This is the flat front of a hinged cover that hides rack cables. Six clips carry it.

- Three clips slide onto each long edge, at mid-length and 444.5 mm either side. Their hinge axes lie 4.5 mm in from the edge and stand 101 mm apart.
- At each clip's middle, measured in from the edge: a key 2 mm high, 1.5 to 9 mm in, reaches 0.7 mm into the back and carries the weight, with at most 0.15 mm play a side; a barb 6 mm high, 16 to 18.6 mm in, reaches 1 mm into the front.
- The clips grip 1.25 to 1.6 mm finished thickness.
- The space is 1,066.8 mm tall; the cover settles 0.6 mm.
- 30 N forward on the centreline, at any height: no set, bow under 20 mm.
- At most 1.25 kg, black, harmless to cable jackets.
- 4,000 a year, at low cost.

Bow and mass fix the thickness. In steel, 1.0 mm sheet bows 21 mm between clips and 1.5 mm weighs 1.38 kg. At 1.21 mm it bows 12 mm and weighs 1.11 kg, and 80 µm of black powder a face brings it to 1.37 mm, inside the clips' grip.

The hinge axes give the width: 101 + 2 × 4.5 = 110 mm. A length of 1,065 mm leaves 0.9 mm at each end for settling.

Each key gets a notch 2.4 mm wide and 9.35 mm deep, which leaves 0.12 mm a side after coating. Each barb gets a window 3 × 7.4 mm. It is loose along the edge, so only the notch sets the height.

The cut-outs leave 85 mm of width at a clip line. With 30 N at the panel's end, 88 mm away, the stress there is 127 MPa, so S235 springs back.

Laser cutting makes outline and cut-outs in one set-up, without a metre-long die. Corners have a 3 mm radius, and edges are brushed before coating.

CAD program (CadQuery, mm):

```python
"""Panel."""

import cadquery as cq

U = 44.45                    # EIA-310 rack unit
LENGTH = 24 * U - 1.8        # stays within its 24U as it settles; two sections stack to 48U
WIDTH = 110
SHEET = 1.21                 # 18 gauge, of a structural grade since no fold stiffens it
CORNER = 3
CLIP_PITCH = 10 * U          # between clips along an edge, in whole rack units
LEVELS = [-CLIP_PITCH, 0, CLIP_PITCH]
PLAY = 0.35                  # past the key's nose, and twice this at each end of the barb, for powder coat and the scatter of cut and mould
FIT = 0.2                    # a side, round key and barb; the coat takes 0.08 of it
KEY_H = 2
KEY_NOSE = 9                 # from the edge
CATCH = 16                   # from the edge to the barb's square face
BARB_L, BARB_H = 2.6, 6
NOTCH = (0, 2 * (KEY_NOSE + PLAY), KEY_H + 2 * FIT)
WINDOW = (CATCH + BARB_L / 2, BARB_L + 2 * FIT, BARB_H + 4 * PLAY)
CUT_R = 0.6

panel = cq.Workplane("XZ").rect(WIDTH, LENGTH).extrude(-SHEET).edges("|Y").fillet(CORNER)

for inset, across, along in (NOTCH, WINDOW):
    cutouts = (
        cq.Workplane("XZ")
        .rarray(WIDTH - 2 * inset, CLIP_PITCH, 2, len(LEVELS))
        .rect(across, along)
        .extrude(-SHEET)
        .edges("|Y")
        .fillet(CUT_R)
    )
    panel = panel.cut(cutouts)

result = panel
```
